- Job: the coloured top of a robotic mower's black PP shell. It is what the buyer sees first.
- Datum: ground under the middle of the rear axle; x forward, z up, mm.
- Outer face: continues the shell's given skin, from x −86 to 386 and to y ±173.
- Seat in the shell: 2.5 below the skin, with a 0.4 gap round the edge.
- Console opening: about 363 × 233, from x −47 to 316.
- The shell's supports, 2.5 thick with 3.9 mm holes, are the floors of round wells 7.8 wide, open at the top. They lie at (338, ±50), (215, ±140), (70, ±110) and (−62, ±75), with their tops at z 160, 183, 208 and 210.
- Styling wants three dark accents on each flank, without paint or print.
- Sun, rain and light knocks; the shell carries all lifting loads.
- 20,000 a year.

PP matches the shell, so both expand at the same rate and the 0.4 gap can stay even over a length of 470.

The wall is 2.3, which leaves 0.2 over the seat: the panel rests on its screw bosses, not on a large curved face that would have to fit everywhere. Eight bosses of 7 mm reach down to the shell's supports. No screw shows from above. The holes end 2 below the outer face, on core pins whose ends slope with it and which are keyed against turning. Holes 11.5 deep throughout would leave about 7 of solid PP under the face at (338, ±50) and 4 at (70, ±110) and (−62, ±75), against a wall of 2.3, and so sink marks; at (215, ±140) they would leave only about 0.8.

Six of the screws are 13 mm long, pass through 2.5 of shell and reach 10.5 into their bosses. At (215, ±140) the face slopes at about 45°, and the hole is less than 10 deep on its shallow side, so the two screws there are 9.5 mm long and reach 7. The bosses' own walls, 2 to 2.4 thick, still draw the face in a little, and a fine grain from the mould hides this. The flanks lean by 10° or more, so the grain comes out of the mould unscuffed.

The dark accents are real openings, through which the black shell shows. Each lies in a frame sunk 0.8, about 0.4 wide above the opening and 2.8 below it, which gives the edge a clean line. The flanks are too steep for the main mould halves to form these openings, so each has its own slide.

The outer edge is bevelled toward a point far below, so the panel lifts straight out of its seat.

The model, in build123d:

```python
"""Top panel. Its outer face has a fine grain from the mould."""

from functools import cache
from math import hypot, radians, tan
from build123d import *

CUT = Mode.SUBTRACT
KEEP = Mode.INTERSECT
PILOT = {2.9: 2.4, 3.5: 2.9, 4.2: 3.45}  # holes for thread-forming screws, at the mouth
PANEL_WALL = 2.3
SKIRT_Z = 49
SKIRT_DRAFT = 2.2
HOOD_CREASE, TAIL, SKIN_JOINTS = 2, 18, (2, 6.5, 9, 12, 15)  # stations
LINES = [
    (0, (404, 0, 79), (398, 0, 92), 0, (389, 0, 143), (300, 0, 197), 3.5),
    (1, (401, 45, 79), (395, 43, 92), 0, (386, 38, 145), (298, 41, 197), 5),
    (2, (390, 86, 78), (384.5, 83, 91), 0, (378, 72, 151), (292, 82, 196), 8.5),
    (3, (364, 129, 77), (359, 125, 90), 0, (352, 114, 147), (281, 91, 201), 10),
    (4, (326, 161, 76), (323, 155, 88), 0, (318, 142, 148), (265, 98, 208), 9.5),
    (5, (276, 180, 75), (275, 173, 88), 0, (272, 159, 154), (241, 103, 216), 8.5),
    (6, (226, 186.5, 75), (226, 179.5, 88), 0, (226, 165, 160), (212, 105, 220), 8),
    (7, (186, 188, 78), (188, 180, 91), 0, (195, 164, 164), (187, 103, 222), 8),
    (7.6, (165, 188.3, 91), (169, 177.5, 106), 0, (177, 161, 168), (171, 101, 223), 8),
    (8.8, (137, 188.7, 141), (149, 172, 145), 0.5, (153, 156, 177), (140, 93, 224), 6),
    (10, (105, 189, 189), (115, 159, 202), 0.5, (116, 145, 202), (106, 84, 225), 4),
    (11, (66, 189, 216), (66, 145, 223), 0.5, (66, 132, 219), (65, 78, 226), 2),
    (12, (5, 188.5, 229), (5, 138, 230), 0.5, (8, 125, 226), (18, 74, 228), 1),
    (13, (-49, 187, 219), (-48, 130, 229), 0.5, (-42, 116, 226.5), (-12, 69, 229), 0.5),
    (14, (-94, 178, 188), (-79, 110, 224.5), 0, (-68, 99, 225), (-27, 60, 229), 0.5),
    (15, (-128, 157, 172), (-91, 85, 222.5), -1, (-79, 76, 223.5), (-34, 48, 229), 0.5),
    (16, (-151, 103, 164), (-96, 58, 222), -1.5, (-84, 52, 223.5), (-37, 33, 228.5), 0.5),
    (17, (-162, 52, 163), (-98, 29, 221), -2, (-86, 26, 223.5), (-38, 16, 228.5), 0.5),
    (18, (-166, 0, 162), (-99, 0, 220.5), -2, (-87, 0, 223.5), (-38, 0, 228.5), 0.5),
]
SHOULDER_BLEND = 10
PANEL_EDGE = [
    [(375, 0, 152), (376, 26, 152), (379, 42, 149), (384, 48, 141), (386, 54, 130)],
    [(386, 54, 130), (379, 78, 128), (361, 108, 129), (334, 135, 133), (305, 152, 136)],
    [(305, 152, 136), (288, 161, 127), (274, 167, 119)],
    [(274, 167, 119), (262, 170, 116), (235, 173, 118), (204, 173, 122), (191, 173, 126), (180, 170, 137)],
    [(180, 170, 137), (160, 162, 162), (142, 153, 184), (128, 148, 196), (108, 142, 207), (64, 132, 220), (22, 127, 225), (-20, 122, 227), (-51, 114, 227), (-70, 100, 225), (-82, 78, 223), (-86, 57, 223)],
    [(-86, 57, 223), (-79, 45, 224)],
    [(-79, 45, 224), (-77, 24, 225), (-76, 0, 225)],
]
PANEL_EYE = (130, 0, -50)  # the panel's edge is bevelled toward this point, so that it lifts straight out of its seat
WINDOWS = [[(179, 152), (216.5, 147), (215.5, 132), (195, 134, 8)], [(224, 146.5), (248.5, 143.5), (241, 129), (223, 131)], [(256, 143.5), (286, 140), (266, 127.5, 8), (249, 128.5)]]
SURROUND = [
    ((316, 0, 189), (308, 0), (260, 0), (235, 0, 204)),
    ((313, 45, 189), (305, 42), (258, 35), (234, 25, 204)),
    ((307, 74, 190), (300, 69), (255, 58), (231, 45, 204)),
    ((299, 87, 193), (293, 83), (248, 71), (225, 56, 204)),
    ((283, 97, 199), (280, 94), (236, 78), (215, 63, 204)),
    ((254, 108, 209), (253.5, 106), (218, 82), (200, 67, 204)),
    ((207, 116.5, 214.5), (207, 115), (192, 87), (182, 70, 205)),
    ((168, 114.5, 217), (168, 113), (165, 87), (162, 71, 206)),
    ((137, 102, 220), (137.5, 100.5), (137, 81), (137, 69, 208)),
    ((107, 91, 224), (107, 89.5), (107, 74.5), (107, 66, 210)),
    ((68, 88.5, 226.5), (68, 87), (68, 72.5), (68, 65, 212)),
    ((25, 86, 228), (25, 84.5), (25, 70.5), (25, 64, 214)),
    ((-12, 82, 229), (-12, 80.5), (-10, 67.5), (-8, 61, 215)),
    ((-33, 74, 229), (-32, 72.8), (-25, 63), (-21, 57, 215)),
    ((-43, 58, 228.5), (-41.5, 57.5), (-33, 52), (-29, 48, 215)),
    ((-46.5, 30, 228.5), (-45, 30), (-36, 28), (-32, 26, 215)),
    ((-47, 0, 228.5), (-45.5, 0), (-37, 0), (-33, 0, 215)),
]
SURROUND_JOINTS = (2, 4, 7, 12)
PANEL_SCREWS = [(338, 50, 160), (215, 140, 183), (70, 110, 208), (-62, 75, 210)]  # x, y and the boss's foot; the second pair's screws are 9.5 long, the others 13
HOLE_ROOF = 2  # the screw holes end so far below the outer face, so that it doesn't sink
WINDOW_SINK, WINDOW_MARGIN = 0.8, 1.2  # each side window lies in a shallow frame


def both(points):
    """Each point, and its twin on the other side of the centre plane."""
    return [(p[0], side * p[1], *p[2:]) for p in points for side in (1, -1)]


def around(half):
    """A whole outline from its left half, which starts and ends on the centre line."""
    return [*half, *((p[0], -p[1], *p[2:]) for p in half[-2:0:-1])]


def outline(points, radius=0):
    """A flat face through corners (x, y) or (x, y, radius)."""
    if sum(a[0] * b[1] - b[0] * a[1] for a, b in zip(points, [*points[1:], points[0]])) < 0:
        points = points[::-1]
    face = Face(Wire.make_polygon([p[:2] for p in points]))
    for p in points:
        if r := p[2] if len(p) > 2 else radius:
            face = face.fillet_2d(r, [face.vertices().sort_by_distance((p[0], p[1], 0))[0]])
    return face


def inset(points, by):
    """The corners (x, y, radius) of an outline, moved inward."""
    turn = 1 if sum(a[0] * b[1] - b[0] * a[1] for a, b in zip(points, [*points[1:], points[0]])) > 0 else -1
    moved = []
    for a, b, c in zip([points[-1], *points], points, [*points[1:], points[0]]):
        u, v = (Vector(q[0] - p[0], q[1] - p[1]).normalized() for p, q in ((a, b), (b, c)))
        shift = Vector(-u.Y - v.Y, u.X + v.X) * (turn * by / (1 + u.dot(v)))
        convex = 1 if u.cross(v).Z * turn > 0 else -1
        moved.append((b[0] + shift.X, b[1] + shift.Y, max(b[2] - convex * by, 0.4) if len(b) > 2 and b[2] else 0))
    return moved


def prism(corners, z0, z1, draft=1.0):
    """The outline at z0, drawn to z1 and narrowing by the draft on the way."""
    if not draft:
        return Solid.extrude(outline(corners).moved(Pos(0, 0, z0)), (0, 0, z1 - z0))
    ends = (outline(corners).moved(Pos(0, 0, z0)), outline(inset(corners, abs(z1 - z0) * tan(radians(draft)))).moved(Pos(0, 0, z1)))
    return Solid.make_loft([end.outer_wire() for end in ends], ruled=True)


def peg(d, z0, z1, at=(0, 0), draft=1.0):
    """A round boss or hole of diameter d at z0, narrowing by the draft toward z1."""
    base = Plane((at[0], at[1], z0), x_dir=(0.6, 0.8, 0), z_dir=(0, 0, z1 - z0))
    high = abs(z1 - z0)
    return Solid.make_cone(d / 2, d / 2 - high * tan(radians(draft)), high, base) if draft else Solid.make_cylinder(d / 2, high, base)


def pilot(screw, mouth, floor, at=(0, 0)):
    """The cored hole for a thread-forming screw."""
    return peg(PILOT[screw], mouth, floor, at, 0.6)


def sewn(bands, ends=()):
    """A solid bounded by lofts; each band is a list of closed rings, and ends are flat rings."""
    faces = [face for band in bands for face in Shell.make_loft(band, ruled=len(band) == 2).faces()] + [Face(end) for end in ends]
    solid = Solid(Shell(faces))
    return solid if solid.volume > 0 else Solid(Shell([-face for face in faces]))


STATIONS = [k / 2 for k in range(2 * TAIL + 1)]


def faired(column, rows):
    """A column of the lines, read at every station that the rows span."""
    curve = Edge.make_spline([column(row) for row in rows], parameters=[row[0] for row in rows]).geom_adaptor()
    return {t: Vector(curve.Value(t)) for t in STATIONS if rows[0][0] <= t <= rows[-1][0]}


@cache
def skin_ribs():
    """At each station, the points up the skin from the skirt to the console, each with its outward step for 1 mm."""
    flip = lambda row, about: (2 * about - row[0], *((v[0], -v[1], v[2]) if isinstance(v, tuple) else v for v in row[1:]))
    rows = [*(flip(r, 0) for r in LINES[6:0:-1]), *LINES, *(flip(r, TAIL) for r in LINES[-2:-8:-1])]
    foot, ridge, shoulder = (faired(lambda r: r[k], rows) for k in (1, 2, 4))
    hood, cheek = [r for r in rows if abs(r[0]) <= HOOD_CREASE], [r for r in rows if r[0] >= HOOD_CREASE]
    edge, crown = ({**faired(column, hood), **faired(column, cheek)} for column in (lambda r: r[5], lambda r: (r[3], r[6], r[0])))

    def along(line, k):
        before = line[k - 1] if k else Vector(line[1].X, -line[1].Y, line[1].Z)
        after = line[k + 1] if k + 1 < len(line) else Vector(line[-2].X, -line[-2].Y, line[-2].Z)
        return ((after - line[k]).normalized() + (line[k] - before).normalized()).normalized()

    def bowed(low, high, by):
        middle = [(a + b) / 2 for a, b in zip(low, high)]
        return [m + along(middle, k).cross(high[k] - low[k]).normalized() * by[k] for k, m in enumerate(middle)]

    foot, ridge, shoulder, edge, crown = ([line[t] for t in STATIONS] for line in (foot, ridge, shoulder, edge, crown))
    rim = [Vector(p.X, p.Y, SKIRT_Z) for p in foot]
    band = [p - along(rim, k).cross(Vector(0, 0, 1)) * ((p.Z - SKIRT_Z) * tan(radians(SKIRT_DRAFT))) for k, p in enumerate(foot)]
    fender, top = bowed(band, ridge, [c.X for c in crown]), bowed(shoulder, edge, [c.Y for c in crown])
    ribs = []
    for k, s in enumerate(shoulder):
        on_top = lambda f: s * ((1 - f) * (1 - 2 * f)) + top[k] * (4 * f * (1 - f)) + edge[k] * (f * (2 * f - 1))
        wall = (ridge[k] - s).length
        blend = SHOULDER_BLEND * wall / hypot(wall, 2.5 * SHOULDER_BLEND)
        f = blend / (edge[k] - s).length
        low, high = s + (ridge[k] - s) * (blend / wall), on_top(f)
        ribs.append([rim[k], band[k], fender[k], ridge[k], low, (low + high + s * 2) / 4, high, on_top((1 + f) / 2), edge[k]])
    rings = list(zip(*ribs))
    steps = []
    for k, p in enumerate(ribs):
        start, end = (lambda i: p[i + 1] * 4 - p[i] * 3 - p[i + 2]), (lambda i: p[i] * 3 - p[i - 1] * 4 + p[i - 2])
        ways = [(p[1] - p[0],) * 2, (p[1] - p[0], start(1)), (p[3] - p[1],) * 2, (end(3), p[4] - p[3]), (p[4] - p[3],) * 2, (p[6] - p[4],) * 2, (start(6),) * 2, (p[8] - p[6],) * 2, (end(8),) * 2]
        normals = [[along(rings[i], k).cross(way).normalized() for way in pair] for i, pair in enumerate(ways)]
        steps.append([(a + b) / (1 + a.dot(b)) for a, b in normals])
    return ribs, steps


def closed_ring(points, joints, crease=None):
    """A closed ring through the left half's points, in runs that meet smoothly at the joints, except at a crease."""
    whole = [*points, *(Vector(p.X, -p.Y, p.Z) for p in points[-2:0:-1])]
    at = lambda k: whole[k % len(whole)]
    joints = [-joints[0], *joints, *(len(whole) - k for k in joints[::-1])]

    def tangent(k, way):
        if min(k % len(whole), -k % len(whole)) == crease:
            return (at(k + way) * 4 - at(k) * 3 - at(k + 2 * way)) * (way / 2)
        return ((at(k + 1) - at(k - 1)) * 8 - at(k + 2) + at(k - 2)) / 12

    return Wire([Edge.make_spline([at(k) for k in range(a, b + 1)], [tangent(a, 1), tangent(b, -1)], parameters=list(range(b - a + 1)), scale=False) for a, b in zip(joints, joints[1:])])


@cache
def skin(depth=0):
    """All that lies more than depth inside the skin."""
    ribs, steps = skin_ribs()
    lines = [[p[i] - n[i] * depth for p, n in zip(ribs, steps)] for i in range(9)]
    lines[0] = [a + (b - a) * ((SKIRT_Z - 4 - depth - a.Z) / (b.Z - a.Z)) for a, b in zip(*lines[:2])]
    lines.append([Vector(130 + 0.75 * (p.X - 130), 0.6 * p.Y, 229 - depth) for p in lines[8]])
    r = [closed_ring(line, [STATIONS.index(t) for t in SKIN_JOINTS], STATIONS.index(HOOD_CREASE)) for line in lines]
    return sewn([r[0:2], r[1:4], r[3:5], r[4:7], r[6:9], r[8:10]], (r[0], r[9]))


def smooth_outline(runs):
    """A closed outline through the runs of its left half, which start and end on the centre line."""
    twin = lambda run: [Vector(p.X, -p.Y, p.Z) for p in run[::-1]]
    if len(runs) == 1:
        return Wire([Edge.make_spline(runs[0] + twin(runs[0])[1:-1], periodic=True)])
    whole = [twin(runs[0])[:-1] + runs[0], *runs[1:-1], runs[-1] + twin(runs[-1])[1:], *(twin(run) for run in runs[-2:0:-1])]
    return Wire([Edge.make_spline(run) for run in whole])


def patch(runs, grow=0, apex=PANEL_EYE):
    """The cone that marks a patch of the skin out; grow widens the patch by about that much."""
    eye = Vector(apex)
    ends = [smooth_outline([[eye + (Vector(p) - eye) * ((z - eye.Z) / (p[2] - eye.Z)) for p in run] for run in runs]) for z in (90, 250)]
    return Solid.make_loft(ends, ruled=True).moved(Pos(0, 0, -1.7 * grow))


def console_inward():
    """At each station of the surround, the way square to its foot and into the console."""
    foot = [Vector(p[:2]) for p in around([row[0] for row in SURROUND])]
    return [Vector(0, 0, 1).cross(foot[k + 1] - foot[k - 1]).normalized() for k in range(len(SURROUND))]


def console_opening():
    ends = [closed_ring([Vector(*row[0][:2], z) - way * gap for row, way in zip(SURROUND, console_inward())], SURROUND_JOINTS) for z, gap in ((170, 0.05), (240, 0.9))]
    return Solid.make_loft(ends, ruled=True)


def window_cores(side):
    cores = []
    for window in WINDOWS:
        corners = inset([(p[0], p[1], p[2] if len(p) > 2 else 1) for p in window], 0.2)
        opening, frame = (Plane.XZ.location * prism(inset(corners, -grow), -side * 150, -side * 215, -0.6) for grow in (0, WINDOW_MARGIN + 0.4))
        cores.append(opening.fuse(frame.moved(Pos(0, 0, -WINDOW_MARGIN)).cut(skin(WINDOW_SINK))))
    return cores


@cache
def panel_blank():
    with BuildPart() as room:
        add(skin(PANEL_WALL))
        add([peg(7, z, 240, (x, y), -0.6) for x, y, z in both(PANEL_SCREWS)], mode=CUT)
    with BuildPart() as panel:
        add(skin())
        add(patch(PANEL_EDGE), mode=KEEP)
        add(room.part, mode=CUT)
        add([console_opening(), *(pilot(3.5, z, z + 25, (x, y)) & skin(HOLE_ROOF) for x, y, z in both(PANEL_SCREWS))], mode=CUT)
    return panel.part


with BuildPart() as panel:
    add(panel_blank())
    add(window_cores(1) + window_cores(-1), mode=CUT)

result = panel.part
```
